- Holds a camera's lens square to its image sensor, and lets the line focus the lens by turning it before it is glued.
- Datum: the lens axis, on the rear face of a 1 mm circuit board; x right, z up, mm.
- Lens: M12 × 0.5 barrel, comes through a 12.8 hole in the board and ends 6.9 behind it.
- Sensor: 12.5 square, 1.5 thick, glued in from behind; front face 10.5 behind the board, centred on the axis.
- Board: two 1.3 holes at (5.7, −5.7) and (−5.7, 5.7) for location; two 1.4 × 5 screws from the front at (4.5, 7.8) and (−4.5, −7.8).
- Room: battery bay 7.7 to the left; display 13.9 behind the board.
- Loads are only handling and shocks of 20 g on a few grams. Up to 60 °C.
- 200,000 a year.

Position matters here more than strength, so one moulding carries every reference: thread, sensor seat and board pegs. ABS is stiff enough at 60 °C for a lens of a few grams.

The barrel is 14.4 mm across at the rear and, with its draft, 14.2 at the board, which leaves 1.2 to 1.1 mm round the thread. I mould the bore plain, then size and tap it in a jig. This avoids an unscrewing core and gives the fine thread a true fit.

At the rear it becomes a 14.6 mm square, which stays clear of the battery bay. Its pocket is 12.6 mm square and 1 mm deep, so it centres the sensor within 0.05 mm and sets it level, with 0.5 mm standing out to grip while gluing.

Two 1.2 mm pegs locate the holder on the board, and the screws only clamp. They stand 18 mm apart on a slanting line, in ears that keep within the room on the left. Each has 4 mm of thread in a 1.1 mm pilot.

CAD program (CadQuery, mm):

```python
"""Lens holder. Origin on the lens axis at the board's rear face: x right, y up (the brief's z), z forward through the board."""

from math import cos, hypot, radians, sin
import cadquery as cq

draft = 0.6
lens_thread = 12
holder_d, holder_l, holder_ears, holder_turn = 14.4, 10.5, 18, 30
holder_w = 14.6
sensor_w = 12.5
sensor_seat = 1
peg_d = 1.2
peg_at = 5.7
holder_pegs = [(s * peg_at, -s * peg_at) for s in (1, -1)]
board_t = 1
holder_screws = [(r * sin(radians(holder_turn)), r * cos(radians(holder_turn))) for r in (holder_ears / 2, -holder_ears / 2)]
screw_l = 5
pilot_d = 1.1
boss_d = 3.2


def level(z):
    return cq.Workplane("XY", origin=(0, 0, z))


depth = holder_l + sensor_seat
outline = cq.Sketch().rect(holder_w, holder_w).vertices().fillet(1)
part = level(-depth).placeSketch(outline).extrude(sensor_seat + 1.5, taper=draft)
part = part.union(level(-depth).circle(holder_d / 2).extrude(depth, taper=draft))
for length, width, angle in (holder_ears, boss_d + 0.4, 90 - holder_turn), (2 * hypot(peg_at, peg_at), 2 * peg_d, -45):
    part = part.union(level(-depth).slot2D(length + width, width, angle).extrude(depth, taper=draft))

# two pegs set it on the board, two screws hold it
part = part.union(level(0).pushPoints(holder_pegs).circle(peg_d / 2).extrude(board_t - 0.1))
part = part.cut(level(-screw_l).pushPoints(holder_screws).circle(pilot_d / 2).extrude(screw_l))

# the pocket centres the sensor and sets it level
part = part.cut(level(-depth).rect(sensor_w + 0.1, sensor_w + 0.1).extrude(sensor_seat))
part = part.cut(level(-holder_l).circle(lens_thread / 2).extrude(holder_l))

result = part
```
